A 5 g control board with a motion sensor has to hang free of motor vibration between a post below and a metal plate above. It is 1.0 mm thick, with a 4.0 mm hole at each corner, centred 3 mm from both edges. A fixed metal sleeve, 3.0 mm in diameter, runs through each hole. Taking the board's underside as zero, the post's top is at -1.0 mm and the plate at +5.5 mm. The isolator goes between sleeve and board, is fitted by hand, and mustn't stick out past the board's edges. The rotors hover at about 530 turns a second. We need 80,000 a year.

The board is light, so the isolator must be soft: silicone of 10 Shore A, compression moulded. It slips over the 3.0 mm sleeve and holds the board in a groove 1.0 mm wide and 4.0 mm across, which leaves 0.5 mm of rubber between metal and board at three ribs in the bore. Between the ribs the wall is 0.3 mm thick and stands 0.2 mm clear of the sleeve.

Its rims are 5.2 mm across, enough to overlap the hole by 0.6 mm a side and still stay inside the board's edges. The lower rim fills the 1 mm to the post, the last 0.5 mm with the feet of the same ribs only, and tapers at its foot, so that it can be pushed through the hole. Above the board the body narrows to 4.3 mm and reaches the plate, so the board can't ride up the sleeve. The sleeve takes the screw's clamping force, and the rubber keeps its shape.

With a plain bore and a flat foot, the grommet would be too stiff to keep the hover vibration out. Even in silicone of 30 Shore A, about 1.1 MPa, the lower rim, with some 9 mm² under load and 1 mm high, gives about 10 N/mm. Four of them under 5 g put the board's own frequency at √(40,000 / 0.005) / 2π = 450 Hz, so near the rotors' 530 that the board shakes harder than the frame. It should lie at half the rotors' rate, 265 Hz, which allows 3.5 N/mm a grommet, up and down as well as sideways. So the silicone has 10 Shore A, about 0.4 MPa, and the bore and the foot are relieved, by 0.2 and 0.5 mm, so that only three ribs 0.6 mm wide touch the sleeve and the post.

Up and down, the ribs' feet give 0.4 x 1.7 / 0.5 = 1.4 N/mm, the body above the board 0.4 x 9 / 4.5 = 0.8, and the ribs in the bore, in shear, about 1.0: 3.2 N/mm in all. Sideways, the ribs in the bore give about 2.0 N/mm in compression and 0.5 in shear, and the feet and the body 0.7 in shear: again 3.2. Ribs 1 mm wide would give about 6 sideways. The board's own frequency is then √(4 x 3,200 / 0.005) / 2π = 255 Hz, and about a third of the hover vibration reaches the board. These are estimates, with little to spare. A shake test of the board on four samples has to confirm the frequency.

CAD program (FreeCAD, mm):

```python
"""Grommet, in silicone of 10 Shore A. Sits on a spacer and holds the board in its groove; z = 0 is the board's underside."""

import FreeCAD as App
import Part
from FreeCAD import Vector

PLATE_Z = 30.0
POST_TOP = 23.5
BOARD_T = 1.0
BOARD_Z = 24.5
BOARD_HOLE = 4.0
GROMMET_D, GROMMET_WAIST = 5.2, 4.3
SPACER_D = 3.0
RIBS, RIB_W = 3, 0.6  # wider ribs would be too stiff sideways
BORE_RELIEF, FOOT_RELIEF = 0.2, 0.5

bore, neck, rim, low, high = SPACER_D / 2, BOARD_HOLE / 2, GROMMET_D / 2, POST_TOP - BOARD_Z, PLATE_Z - BOARD_Z
points = [(bore, low), (rim - 0.3, low), (rim, low + 0.5), (rim, 0), (neck, 0), (neck, BOARD_T), (rim, BOARD_T), (rim, BOARD_T + 1), (GROMMET_WAIST / 2, high), (bore, high)]
# Drawn on the -x side, so that the seam falls between two ribs
profile = Part.makePolygon([Vector(-x, 0, z) for x, z in [*points, points[0]]])
grommet = Part.Face(profile).revolve(Vector(0, 0, 0), Vector(0, 0, 1), 360)

# Relieve the bore and the foot, so that only the ribs touch the spacer and the post
for radius, height in ((bore + BORE_RELIEF, high - low), (GROMMET_D, FOOT_RELIEF)):
    relief = Part.makeCylinder(radius, height, Vector(0, 0, low))
    for i in range(RIBS):
        rib = Part.makeBox(2 * GROMMET_D, RIB_W, height, Vector(0, -RIB_W / 2, low))
        rib.rotate(Vector(0, 0, 0), Vector(0, 0, 1), i * 360 / RIBS)
        relief = relief.cut(rib)
    grommet = grommet.cut(relief).removeSplitter()

result = grommet
Part.show(result)
```
